- Job: the top of a folding sawhorse. It carries the work, and houses four legs when folded.
- Datum: middle of the length, top face.
- Leg brackets, 115.6 mm wide, turn between its sides at both ends on 10 mm screw shoulders, 460 mm from the middle and 18.5 mm down.
- Inside each side, at each end, a 3 mm steel catch is held by two 4 mm rivets: 31 and 21 mm inward from the pivot, 15.5 and 26.5 mm down. Two spot welds, made before painting, also hold its tail, which lies 37.5 to 75 mm inward from the pivot; they take the couple off the rivets.
- A handle on one side: two 4 mm blind rivets, 72 mm either side of the middle, 17.5 mm down.
- An adhesive pad, 755 x 80 mm, on top.
- Folded, the four legs lie side by side inside, with feet 26 mm square.
- Load: 1,470 N through one timber at mid-span; one and a half times that for proof. If the feet slide, the supports act 546 mm from the middle.
- Outdoor use. 50,000 a year.

The legs must lie inside, so the section is a channel open below and at both ends: 120 x 35 mm outside, 116.2 mm between the flanges. That leaves 0.3 mm on each side of a bracket for paint and entry.

I use 1.9 mm S355. The section modulus at the flange edges is about 1,300 mm³, so one timber gives 1,470 × 920 / 4 / 1,300 = 260 MPa, and 309 MPa with sliding feet. Yield is 355. The proof load goes past it at the edges, which I accept to save weight, and a test must show the set.

50 km a year suits roll forming, with the holes pierced in the coil first. The inside radius is 2.85 mm, 1.5 times the sheet. Pivot holes are 10.3 mm, catch holes 4.2 and handle holes 4.3, the last in one flange only. The flanges' lower corners are rounded to 6 mm, because hands and shins meet them. The length of 990 mm leaves 35 mm beyond each pivot.

CAD program (CadQuery, mm):

```python
"""Beam."""

import cadquery as cq

BEAM_L, BEAM_W, BEAM_H, BEAM_T, BEAM_R = 990, 120, 35, 1.9, 2.85
FLANGE_CORNER = 6
PIVOT_Y, PIVOT_DROP = 460, 18.5  # fold axis: from the middle, below the top
SHOULDER_HOLE = 10.3
CATCH_RIVETS = [(31, 15.5), (21, 26.5)]  # inward from the fold axis, below the beam's top
CATCH_HOLE = 4.2
HANDLE_RIVET_Y = 72
HANDLE_DROP = 17.5
BLIND_HOLE = 4.3


def channel(length, width, depth, t, r):
    """A U channel along y, its back's top at z = 0 and its legs toward -z."""
    inside = (
        cq.Workplane("XY", origin=(0, 0, -depth))
        .box(width - 2 * t, length, depth - t, centered=(True, True, False))
        .edges("|Y and >Z")
        .fillet(r)
    )
    return (
        cq.Workplane("XY", origin=(0, 0, -depth))
        .box(width, length, depth, centered=(True, True, False))
        .edges("|Y and >Z")
        .fillet(r + t)
        .cut(inside)
    )


def beam_holes():
    """(y, depth below the top, diameter) of the holes that both flanges have."""
    holes = [(PIVOT_Y, PIVOT_DROP, SHOULDER_HOLE)] + [(PIVOT_Y - y, z, CATCH_HOLE) for y, z in CATCH_RIVETS]
    return [(end * y, z, d) for y, z, d in holes for end in (-1, 1)]


beam = channel(BEAM_L, BEAM_W, BEAM_H, BEAM_T, BEAM_R)
beam = beam.edges("|X and <Z").fillet(FLANGE_CORNER)

for y, z, d in beam_holes():
    beam = beam.cut(cq.Workplane("YZ").center(y, -z).circle(d / 2).extrude(BEAM_W, both=True))

# the handle's rivets go through the +x flange only
beam = beam.cut(
    cq.Workplane("YZ")
    .pushPoints([(-HANDLE_RIVET_Y, -HANDLE_DROP), (HANDLE_RIVET_Y, -HANDLE_DROP)])
    .circle(BLIND_HOLE / 2)
    .extrude(BEAM_W)
)

result = beam
```
